The housing of a camera head turns on a fixed spindle and carries the tilt shaft and both worm drives, outdoors. Datum: the pan axis, and the neck's top as height 0. Around the spindle go a 28 × 37 × 4 seal, 2 to 6 up, and two 25 × 37 × 7 bearings, at 7 and 20. The tilt axis lies 31 behind and 73 up, in hubs of 37 mm pilot with four M3 screws on a 47 mm circle; the cameras' hubs leave 136 mm of width. Both drive brackets sit 8 up on 3 mm dowels and M4 screws. By length and width, the pan's dowels are at (-8, -34) and (-8, -53), its screws at (2, -53) and (-18, -53); the tilt's dowels at (-39, 46) and (-39, 27), its screws at (-29, 27) and (-49, 27). M3 board posts stand at (55.5, -47.5), (55.5, 29.5), (24, 29.5) and (37, -47.5). A gasketed lid closes it. 50 a year.

Worm meshes need the pan bearings, the tilt hubs and the brackets' seat held true to each other. One block of aluminium 6061, milled as an open box, does that without joints, and at 50 a year it needs no casting pattern. It is painted outside the seats.

The box is 194 long and uses the full 136 of width. Its side walls are 4 mm, and the two 37.04 mm hub seats are bored through them in line. The floor is 6 mm, with its top at the brackets' 8 mm level and all their dowel holes and threads in it.

Two bearings and a seal are deeper than the floor, so a 44 mm boss rises inside to hold them. One bore of 37.04 serves all three and ends at a shoulder; its play is for retaining compound.

The rim is wider at the corners, where four M4 threads hold the lid outside the gasket's opening. A 4 mm chamfer breaks the lower edge.

CAD program (CadQuery, mm):

```python
"""Head body. A milled box: two 6805 bearings and a seal in the floor's boss, a tilt hub in each side.
x and y run from the pan axis, z from the ground: the neck's top, the brief's height 0, is at z = 598."""

import cadquery as cq

TILT_X = -31
TILT_Z = 671
PITCH = {3: 0.5, 4: 0.7, 5: 0.8, 6: 1}
THREAD_DEPTH = {3: 8, 4: 10, 5: 12, 6: 13}  # of blind holes
GASKET_T = 0.8  # 1 mm sheet, squeezed by a fifth
LEAD = 0.5  # lead-in chamfer
PAN_SEAT_TOP = 625
PAN_BOSS, PAN_SEAT, PAN_SHOULDER = 44, 37.04, 33  # the seat has play for retaining compound
HEAD_X, HEAD_HALF, HEAD_Z, HEAD_WALL, HEAD_FLOOR, HEAD_CORNER, HEAD_CHAMFER = (-121, 73), 68, (600, 694 - GASKET_T), 4, 606, 14, 4
LID_SCREWS = [(x, y) for x in (-114.5, 66.5) for y in (-54, 54)]
MODULE = 1
WHEEL_TEETH = 60
WORM_D = 16
WORM_CENTRES = (MODULE * WHEEL_TEETH + WORM_D) / 2
TILT_WHEEL_Y = 42
BRACKET_SCREWS = [(-2, 15), (18, 15)]
BRACKET_DOWELS = [(8, -4), (8, 15)]
BRACKET_DOWEL = (3, 10)
HUB_SEAT = 37.04
HUB_SCREW_R = 23.5
HEAD_POSTS = [(55.5, -47.5), (55.5, 29.5), (24, 29.5), (37, -47.5)]


def both_sides(corners):
    """Corners on the +y side, from rear to front, with their mirror images."""
    return [(x, -y) for x, y in corners] + corners[::-1]


def cylinders(places, d, start, end):
    """Upright cylinders at places, from height start to height end."""
    return cq.Workplane("XY", origin=(0, 0, start)).pushPoints(places).circle(d / 2).extrude(end - start)


def spread(places, drives):
    """Where places that are drawn on each of some drives, turned half round, lie in plan."""
    return [(x0 - x, y0 - y) for x0, y0 in drives for x, y in places]


AXIS = [(0, 0)]
PAN_DRIVE = (0, -WORM_CENTRES)
TILT_DRIVE = (TILT_X, TILT_WHEEL_Y)
HEAD_FLOOR_THREADS = {4: spread(BRACKET_SCREWS, (PAN_DRIVE, TILT_DRIVE)), 3: HEAD_POSTS}
HEAD_FLOOR_DOWELS = spread(BRACKET_DOWELS, (PAN_DRIVE, TILT_DRIVE))
HEAD_ROOM = both_sides([(HEAD_X[0] + HEAD_WALL, 36), (HEAD_X[0] + 10.5, 48), (HEAD_X[0] + 10.5, HEAD_HALF - HEAD_WALL),
                        (HEAD_X[1] - 10.5, HEAD_HALF - HEAD_WALL), (HEAD_X[1] - 10.5, 48), (HEAD_X[1] - HEAD_WALL, 36)])
HEAD_ROOM_CORNER = 8.5

room = (
    cq.Workplane("XY", origin=(0, 0, HEAD_FLOOR))
    .polyline(HEAD_ROOM)
    .close()
    .extrude(HEAD_Z[1] - HEAD_FLOOR)
    .edges("|Z")
    .fillet(HEAD_ROOM_CORNER)
)

body = (
    cq.Workplane("XY", origin=(HEAD_X[0], 0, HEAD_Z[0]))
    .box(HEAD_X[1] - HEAD_X[0], 2 * HEAD_HALF, HEAD_Z[1] - HEAD_Z[0], centered=(False, True, False))
    .edges("|Z")
    .fillet(HEAD_CORNER)
    .faces("<Z")
    .edges()
    .chamfer(HEAD_CHAMFER)
    .cut(room)
)

# pan boss, with the bearing seat open at the bottom
body = (
    body.union(cylinders(AXIS, PAN_BOSS, HEAD_FLOOR, PAN_SEAT_TOP + 2))
    .cut(cylinders(AXIS, PAN_SEAT, HEAD_Z[0], PAN_SEAT_TOP))
    .faces("<Z")
    .edges(cq.selectors.RadiusNthSelector(-1))
    .chamfer(LEAD)
    .cut(cylinders(AXIS, PAN_SHOULDER, HEAD_Z[0], HEAD_Z[1]))
)
body = body.cut(cylinders(HEAD_FLOOR_DOWELS, BRACKET_DOWEL[0], HEAD_Z[0], HEAD_FLOOR))

# tilt hubs, through both sides
tilt_axis = cq.Workplane("XZ", origin=(TILT_X, 0, TILT_Z))
body = body.cut(tilt_axis.circle(HUB_SEAT / 2).extrude(HEAD_HALF, both=True))
body = body.cut(
    cq.Workplane("XZ", origin=(TILT_X, 0, TILT_Z))
    .polarArray(HUB_SCREW_R, 45, 360, 4)
    .circle(3 / 2)
    .extrude(HEAD_HALF, both=True)
)

for d, places in HEAD_FLOOR_THREADS.items():
    body = body.cut(cylinders(places, d, HEAD_Z[0], HEAD_FLOOR))

# blind threads for the lid, drilled two pitches deeper
thread_end = HEAD_Z[1] - THREAD_DEPTH[4]
body = body.cut(cylinders(LID_SCREWS, 4, HEAD_Z[1], thread_end))
body = body.cut(cylinders(LID_SCREWS, 4 - PITCH[4], HEAD_Z[1], thread_end - 2 * PITCH[4]))

result = body
```
